Two of these carry the hollow shaft that lifts a robot's carriage by chain, and each also holds a gearbox. From the shaft's axis: the mounting surface is the floor of a channel 75 mm below, 146.2 mm wide and 2 mm deep, its front shoulder 73 mm from the axis, with two M10 threads 124 mm apart. The bearing is a 6009 (45 x 75 x 16). The gearbox sits on the outer side with a Ø68 spigot 3 mm long and four M8 threads on a Ø95 circle at 45°; only 21 mm is free between its face and the sprocket guard, and the M10 threads lie 10 mm in from that face. Each block bears up to 4.7 kN downward from the chains and a torque reaction of up to 321 N m from its gearbox. Make 120 a year.

Bearing seat, gearbox spigot and foot must agree with each other, so the block is milled from 25 mm S235 plate, both faces down to 20 mm, with bearing seat and spigot bore on one axis.

The Ø75 seat is 16 mm deep and opens toward the sprockets. That leaves a 4 mm lip with a Ø68 bore, which is both the bearing's shoulder and the gearbox's register; the 3 mm spigot stops 1 mm short of the bearing.

Four M8 screws go in from the sprocket side, their heads sunk 9 mm. At about 17 kN of preload and a friction of 0.15 they hold 4 x 17 x 0.15 x 0.0475 m = 485 N m, above the 321 needed.

The foot is 146 mm long, to stand against the channel's shoulder, and 25 mm high. The upright is 104 mm wide, so the M10 heads clear its sides by 2 mm. The corners between upright and foot are milled with the block on its side, which leaves them sharp: a radius of more than 2 mm would lift the heads.

The model, in CadQuery:

```python
"""Bearing block. The origin lies on the shaft's axis in the gearbox's face; Z points toward the sprockets and Y up."""

import cadquery as cq

CLEAR = {5: 5.5, 6: 6.6, 8: 9, 10: 11, 12: 13.5, 16: 17.5}
SINK = {5: 9.5, 6: 11, 8: 15, 10: 18, 12: 20, 16: 26}
EDGE = 0.5  # chamfer at the mouth of the bearing seat
TABLE_TOP = 250
COLUMN_L = 2085
CROWN_Z = TABLE_TOP + COLUMN_L
CROWN_T = 20
SHAFT_Z = 2428
WORM_CIRCLE = 95
PILLOW_T = 20
PILLOW_W = 104
PILLOW_FOOT = 25
PILLOW_SCREWS = 124
PILLOW_LIP = 68
PILLOW_L = 146
PILLOW_SEAT = 2
PILLOW_H = SHAFT_Z - CROWN_Z - CROWN_T + PILLOW_SEAT
HEAD_BEARING = (45, 75, 16)  # 6009

foot = (
    cq.Workplane("XY")
    .center(0, PILLOW_FOOT / 2 - PILLOW_H)
    .rect(PILLOW_L, PILLOW_FOOT)
    .extrude(PILLOW_T)
)

result = (
    cq.Workplane("XY")
    .center(0, (PILLOW_W / 2 - PILLOW_H) / 2)
    .rect(PILLOW_W, PILLOW_H + PILLOW_W / 2)
    .extrude(PILLOW_T)
    .edges("|Z")
    .fillet(10)
    .union(foot)
    .faces(">Z")
    .workplane(origin=(0, 0, 0))
    .cboreHole(PILLOW_LIP, HEAD_BEARING[1], HEAD_BEARING[2])
    .faces(">Z")
    .edges("%CIRCLE")
    .edges(cq.selectors.RadiusNthSelector(-1))
    .chamfer(EDGE)
    .faces(">Z")
    .workplane(origin=(0, 0, 0))
    .polarArray(WORM_CIRCLE / 2, 45, 360, 4)
    .cboreHole(CLEAR[8], SINK[8], 8 + 1)
    .faces("<Y")
    .workplane(origin=(0, 0, PILLOW_T / 2))
    .rarray(PILLOW_SCREWS, 1, 2, 1)
    .hole(CLEAR[10], PILLOW_H)
)
```
